- Last gear of a toy's wheel drive. It must drive the axle, but slip near 80 mN·m when a child holds the wheel.
- Datum: face of the clutch ring; lengths run back from it, in mm.
- Axle journal: 4.5 diameter, on which the gear turns when slipping.
- Clutch ring: nylon, 12 across, fixed to the axle. Its face has six radial pockets, from 2.96 off the axis out through the rim, 1.48 wide, 0.64 deep, flanks 30° from the axis.
- Spring: 6.2 outside, stands on a collar at 11 and gives 7.5 N at a length of 6.9, and 8.6 N at 6.3.
- Driving pinion: nylon, 12 teeth, module 0.5, 20°, shift +0.3, axis 13 away, from -0.1 to 3.8. On the same shaft an 18.7 wheel begins at 3.8.
- Reduction 3.33; 45 rpm; greased.
- 120,000 a year, two in each robot.

A ratio of 3.33 on 12 teeth gives 40, which also suits the 13 mm centres. I mould it in acetal to run against the nylon pinion and ring.

Six dogs, 0.6 mm high, stand on the front face and fit the ring's pockets. With 7.5 N behind them and 30° flanks at a mean radius of 4.4 mm, they begin to climb at 57 mN·m without friction. The spring's push grows to 8.6 N over their height, so they let go at 66 mN·m without friction, and at 74 to 84 with a greased friction of 0.05 to 0.1.

To let go, the gear moves back by 0.6 mm. Its teeth are 2.6 mm wide, so even then they end at 3.2 mm, still within the pinion.

Behind the teeth a hub of 1.5 mm brings the spring to its 6.9 mm. The hub is 6.5 mm across: wide enough for the 6.2 mm spring, and 0.4 mm clear of the large wheel beside it. The 4.65 mm bore turns freely on the journal.

The part in CadQuery (millimetres):

```python
"""Output gear. z = 0 is the back of its teeth; z points to the clutch ring, whose face lies at z = 2.6."""

import math
import cadquery as cq

GAP = 0.2  # from the dogs' outer ends to the ring's rim; also the bore's chamfer
MODULE, PRESSURE, SHIFT, BACKLASH = 0.5, 20, 0.3, 0.05
STAGES = [(10, 36), (10, 36), (10, 36), (12, 40)]  # pinion and wheel, from the motor on
OUTPUT_W = 2.6
RUN = 0.15
AXLE_D = 3
COLLAR_D = 6.5
JOURNAL_D = 4.5
CLUTCH_D = 12
DOGS = 6
DOG_H = 0.6
DOG_W = 1.4
DOG_FLANK = 30
SPRING_SEAT = 1.5


def slope(degrees):
    return math.tan(math.radians(degrees))


def polar(length, degrees):
    return length * math.cos(math.radians(degrees)), length * math.sin(math.radians(degrees))


def teeth(count):
    """Involute outline; wheels are shifted inward."""
    shift, angle = -SHIFT, math.radians(PRESSURE)
    pitch = MODULE * count / 2
    base, root, tip = pitch * math.cos(angle), pitch - MODULE * (1.25 - shift), pitch + MODULE * (1 + shift)
    middle = (base + tip) / 2

    def flank(radius, side, k):
        roll = math.acos(min(base / radius, 1))
        half = (MODULE * (math.pi / 2 + 2 * shift * math.tan(angle)) - BACKLASH) / (2 * pitch) + math.tan(angle) - angle - math.tan(roll) + roll
        return polar(radius, side * math.degrees(half) + 360 * k / count)

    outline = cq.Workplane("XY").moveTo(*flank(root, -1, 0))
    for k in range(count):
        outline = (
            outline.lineTo(*flank(base, -1, k))
            .threePointArc(flank(middle, -1, k), flank(tip, -1, k))
            .lineTo(*flank(tip, 1, k))
            .threePointArc(flank(middle, 1, k), flank(base, 1, k))
            .lineTo(*flank(root, 1, k))
        )
        if k < count - 1:
            outline = outline.lineTo(*flank(root, -1, k + 1))
    return outline.close()


def dogs(z):
    """The clutch's radial teeth, whose flanks cam out under overload."""
    top = DOG_W / 2 - DOG_H * slope(DOG_FLANK)
    dog = (
        cq.Workplane("YZ", origin=(AXLE_D, 0, z))
        .polyline([(-DOG_W / 2, 0), (DOG_W / 2, 0), (top, DOG_H), (-top, DOG_H)])
        .close()
        .extrude(CLUTCH_D / 2 - AXLE_D - GAP)
    )
    return [dog.rotate((0, 0, 0), (0, 0, 1), 360 * k / DOGS) for k in range(DOGS)]


gear = teeth(STAGES[3][1]).extrude(OUTPUT_W)
gear = gear.union(cq.Workplane("XY").circle(COLLAR_D / 2).extrude(-SPRING_SEAT))
for dog in dogs(OUTPUT_W):
    gear = gear.union(dog)
gear = gear.faces("<Z").workplane(origin=(0, 0, 0)).hole(JOURNAL_D + RUN)
gear = gear.faces("<Z").edges(cq.selectors.RadiusNthSelector(0)).chamfer(GAP)

result = gear
```
